Most heavily loaded plain bearing in our servo: 470 N sideways at stall, and about 240 rpm unloaded, in grease. The journal is hardened steel, 2.99 mm in diameter, and extends 3.25 mm past the thrust face that its shoulder runs on.

It goes into a blind hole in an aluminium web. The hole is reamed to 4.5 mm for the first 2.8 mm; the last 0.5 mm is left at 4.35 mm, where the reamer can't reach. The hole's floor must set the thrust face 0.1 mm above the web. The seat of a ball bearing begins 2.75 mm from the hole's edge. Keep the play at 0.01 mm. We need 5,000 a year.

Length is what brings the pressure down here. At 3.4 mm long, less chamfers and the journal's short end, 3.05 mm of the 3 mm bore carries load: 470 / (3 x 3.05) = 51 MPa. Phosphor bronze in grease takes that at such a low speed. The wall is 0.75 mm.

The bush has no flange, as the hole's floor does the locating. Its last 0.5 mm is a nose of 4.3 mm. The nose passes the unreamed 4.35 mm part, reaches the floor, and also leads the bush in. The hole is 3.3 mm deep, so the thrust face stands 0.1 mm proud.

It is turned with bore and seat in one chucking. The outside is 4.52 mm for the press fit. The bore is reamed 0.01 mm over and closes onto a sizing pin to 3.00 mm as the bush goes in.

The part in CadQuery (millimetres):

```python
"""Long bush."""

import cadquery as cq

MOUTH = 0.1  # chamfer at the bore's mouth; the nose is also this much smaller in radius than the reamed hole
# third shaft's rear, 470 N and 51 MPa
BORE = 3
D = 4.5
LENGTH = 3.4
PRESS = 0.02
NOSE = 0.5  # a plain bush's thinner end leads it in, and reaches the floor past the reamer's end

bore_r = BORE / 2
outer_r = (D + PRESS) / 2
tip_r = D / 2 - MOUTH
end = -LENGTH

# Half a section about Z, from the end that enters the seat to the thrust face at z = 0
result = (
    cq.Workplane("XZ")
    .polyline(
        [
            (bore_r, end),
            (tip_r, end),
            (tip_r, end + NOSE),
            (outer_r, end + NOSE + MOUTH),
            (outer_r, 0),
            (bore_r + MOUTH, 0),
            (bore_r, -MOUTH),
        ]
    )
    .close()
    .revolve(360, (0, 0, 0), (0, 1, 0))
)
```
